- Couples an earthed spring mechanism to live 15.5 kV switch blades, in SF6 gas.
- Datum: the mechanism's axle. Its crank pin, 12 mm in diameter, is 80 mm from the axle.
- The blades have an equal, parallel crank, 470 mm away horizontally, with a 20 mm insulating rod as its pin.
- Both cranks swing 50° either way from upright, so the link stays level. At the end towards the mechanism's far side, the pins are 51 mm above the axle.
- A coil spring, 72 mm outside diameter, surrounds the axle. Its coils end 1 mm beside the link and creep sideways as it winds, so the link must pass above them.
- Width available along the axle: 13 mm.
- Load: two links share a stalled operator's 140 N·m, so each takes 1.4 kN, push or pull.
- 160 a year.

G10 laminate insulates and takes push and pull. The holes leave 454 mm of surface between live and earthed ends. At this volume I rout the link from 12 mm sheet.

The shape is a 36 mm wide bar with round ends. A straight one would fail: with the pins 51 mm above the axle its lower edge is at 33 mm, and the spring's radius is 36 mm. So the middle line rises by about 11 mm at 410 mm from the blade end, which is right above the axle in that position. That leaves about 8 mm over the coils. A 100 mm radius eases the knee.

At the knee 1.4 kN acts 11 mm off the middle, so the edge carries 3 + 6 = 9 MPa. Beside the 20.1 mm hole, where 16 x 12 mm remain, the mean is about 7 MPa, but a pull on the rod raises it to two or three times that at the hole's edge. These 20 MPa or so are the link's highest stress; G10 bears over 200 MPa. The other hole is 12.1 mm, a running fit on the crank pin.

CAD program (OpenSCAD, mm):

```openscad
// Drive link. The origin is the centre of the rod's hole at the blade end, not the mechanism's axle.
// +y runs to the crank pin's hole, AXLE_Y away; +z is up, and the thickness runs along +x.

$fn = 96;

PIVOT_D = 12;
CROSS_ROD_D = 20;
AXLE_Y = 470;
LINK_T = 12;
LINK_W = 36;
LINK_KNEE = [410, 12];
KNEE_R = 100;  // along the centreline

eps = 0.01;

// Points of an arc about c, from angle a to angle b.
function arc(c, r, a, b, steps) =
    [for (i = [0:steps]) let (t = a + (b - a) * i / steps) c + r * [cos(t), sin(t)]];

module bar() {
    // Directions square to the two legs, on their upper side
    n1 = 90 + atan2(LINK_KNEE[1], LINK_KNEE[0]);
    n2 = 90 - atan2(LINK_KNEE[1], AXLE_Y - LINK_KNEE[0]);
    mid = (n1 + n2) / 2;
    bend = LINK_KNEE - KNEE_R / cos((n1 - n2) / 2) * [cos(mid), sin(mid)];

    polygon(concat(
        arc([0, 0], LINK_W / 2, n1 + 180, n1, $fn / 2),
        arc(bend, KNEE_R + LINK_W / 2, n1, n2, 12),
        arc([AXLE_Y, 0], LINK_W / 2, n2, n2 - 180, $fn / 2),
        arc(bend, KNEE_R - LINK_W / 2, n2, n1, 12)
    ));
}

module link() {
    rotate([90, 0, 90])
        difference() {
            linear_extrude(LINK_T) bar();
            for (hole = [[0, CROSS_ROD_D], [AXLE_Y, PIVOT_D]])
                translate([hole[0], 0, -eps])
                    cylinder(r = hole[1] / 2 + 0.05, h = LINK_T + 2 * eps);
        }
}

link();
```
